The top of our knife column needs a lid that keeps dripping fat out, above all out of the slot where the arm comes through. It comes off when the belt under it is tensioned.

Seen from above, zero is the middle of the column's front, x right, y back. The column spans x = ±62.5 and y = 0 to 177. The right wall stops at y = 86. The back wall runs on to (111, 177), turns forward to (130, 111) and ends in a free edge at (114, 95). The slot's mouth lies between, facing front right. The arm passes there and rides up and down; at its highest, its top is 20 mm below the column's top edge.

The plate under the lid has M4 threads at (−44, 12), (−52, 36), (−52, 125), (−28, 165), (51, 165), (106, 130) and (38, 16), and M6 threads at (45, 34) and (45, 88).

Washed daily; 200 a year.

A flat lid would let fat creep round its edge into the slot, so the edge over the slot gets a drip flange.

The lid is 1.5 mm stainless 304, laser-cut with one fold, tumbled and polished. Its outline follows the column's walls and runs diagonally from (73, 53) to (131, 111) across the slot's mouth. There a flange 78 mm wide at its root folds down by 50° and throws the drips outward. Its tip hangs 12 mm below the column's top edge, which leaves 8 mm to the arm.

Seven 4.5 mm holes take the M4 screws and two 6.6 mm holes the M6 bolts. There are no others: where the plate has no thread, a hole would stay open and let fat and wash water in between lid and plate. The plate beneath supports the sheet nearly everywhere, so it needs no other folds. The free corners at front and back have a 3 mm radius.

The model, in build123d:

```python
"""Column cap. Its z counts up from the floor; the column's top edge, on which the lid lies, is at 1153."""

import math
from build123d import *

CUT = Mode.SUBTRACT
FACING = {"+z": Rot(0, 0, 0), "-z": Rot(180, 0, 0), "+x": Rot(0, 90, 0), "-x": Rot(0, -90, 0), "+y": Rot(-90, 0, 0), "-y": Rot(90, 0, 0)}


def grid(facing, xs, ys, zs):
    """Seats at every combination of the coordinates; each looks out of the work along its own z."""
    xs, ys, zs = (v if isinstance(v, (list, tuple)) else [v] for v in (xs, ys, zs))
    return [Pos(x, y, z) * FACING[facing] for x in xs for y in ys for z in zs]


THIN = 1
SKIN = 1.5
WALL = 2
PLATE = 3
HEAVY = 4
BEND_RADIUS = {THIN: 1, SKIN: 1.5, WALL: 2, PLATE: 4, HEAVY: 5}
CLEAR = {3: 3.4, 4: 4.5, 5: 5.5, 6: 6.6, 8: 9, 12: 13}
BASE = Pos(0, 0, 0)
COLUMN_HALF = 62.5
COLUMN_DEPTH = 177
COLUMN_TOP = 1153
CAP_OUTLINE = [(-COLUMN_HALF, 0, 3), (COLUMN_HALF, 0, 3), (COLUMN_HALF, 53), (73, 53), (131, 111), (112, COLUMN_DEPTH, 3), (-COLUMN_HALF, COLUMN_DEPTH, 3)]
CAP_SCREWS = [Pos(x, y, COLUMN_TOP + SKIN) for x, y in [(-44, 12), (-52, 36), (-52, 125), (-28, 165), (51, 165), (106, 130), (38, 16)]]
CAP_BOLTS = grid("+z", 45, (34, 88), COLUMN_TOP + SKIN)


def outline(corners):
    """A sketch through corners (x, y) or (x, y, radius)."""
    with BuildSketch(mode=Mode.PRIVATE) as sketch:
        Polygon(*[c[:2] for c in corners], align=None)
        for x, y, radius in (c for c in corners if len(c) > 2 and c[2]):
            fillet(sketch.vertices().sort_by_distance((x, y, 0))[0], radius)
    return sketch.sketch


def rect(x0, x1, y0, y1, radius=0):
    return [(x0, y0, radius), (x1, y0, radius), (x1, y1, radius), (x0, y1, radius)]


def pad(shape, along, start, end, mode=Mode.ADD):
    """Extrudes a sketch along "x" (drawn in y, z), "y" (in x, z), "z", or the z of a seat."""
    sketch = outline(shape) if isinstance(shape, list) else shape
    if isinstance(along, str):
        plane, sign = {"x": (Plane.YZ, 1), "y": (Plane.XZ, -1), "z": (Plane.XY, 1)}[along]
    else:
        plane, sign = Plane(along), 1
    extrude(sketch.moved(plane.offset(sign * start).location), amount=end - start, dir=plane.z_dir * sign, mode=mode)


def rod(d, start, end, seats=(BASE,), mode=Mode.ADD):
    with Locations(*[s * Pos(0, 0, (start + end) / 2) for s in seats]):
        Cylinder(d / 2, end - start, mode=mode)


def bore(d, start, end, seats=(BASE,)):
    rod(d, start, end, seats, CUT)


def drill(seats, d, depth):
    bore(d, -depth, 0, seats)


def flange(root, span, t, angle, leaf):
    """Folds a leaf from a sheet's edge, and gives its datum. The root lies under the edge, x along it and y out of the sheet."""
    centre = t + BEND_RADIUS[t] if angle > 0 else -BEND_RADIUS[t]
    hinge = Plane(root * Pos(0, 0, centre))
    edge = outline(rect(*span, 0, t)).moved(root * Plane.XZ.location)
    revolve(edge, Axis(hinge.origin, hinge.x_dir * math.copysign(1, angle)), abs(angle))
    datum = root * Pos(0, 0, centre) * Rot(angle, 0, 0) * Pos(0, 0, -centre)
    pad(leaf if isinstance(leaf, list) else rect(*span, 0, leaf), datum, 0, t)
    return datum


with BuildPart() as piece:
    pad(CAP_OUTLINE, "z", COLUMN_TOP, COLUMN_TOP + SKIN)
    flange(Pos(102, 82, COLUMN_TOP) * Rot(0, 0, -135), (-39, 39), SKIN, -50, [(-39, 0), (39, 0), (33, 15, 2), (-33, 15, 2)])
    drill(CAP_SCREWS, CLEAR[4], SKIN)
    drill(CAP_BOLTS, CLEAR[6], SKIN)

result = piece.part
```
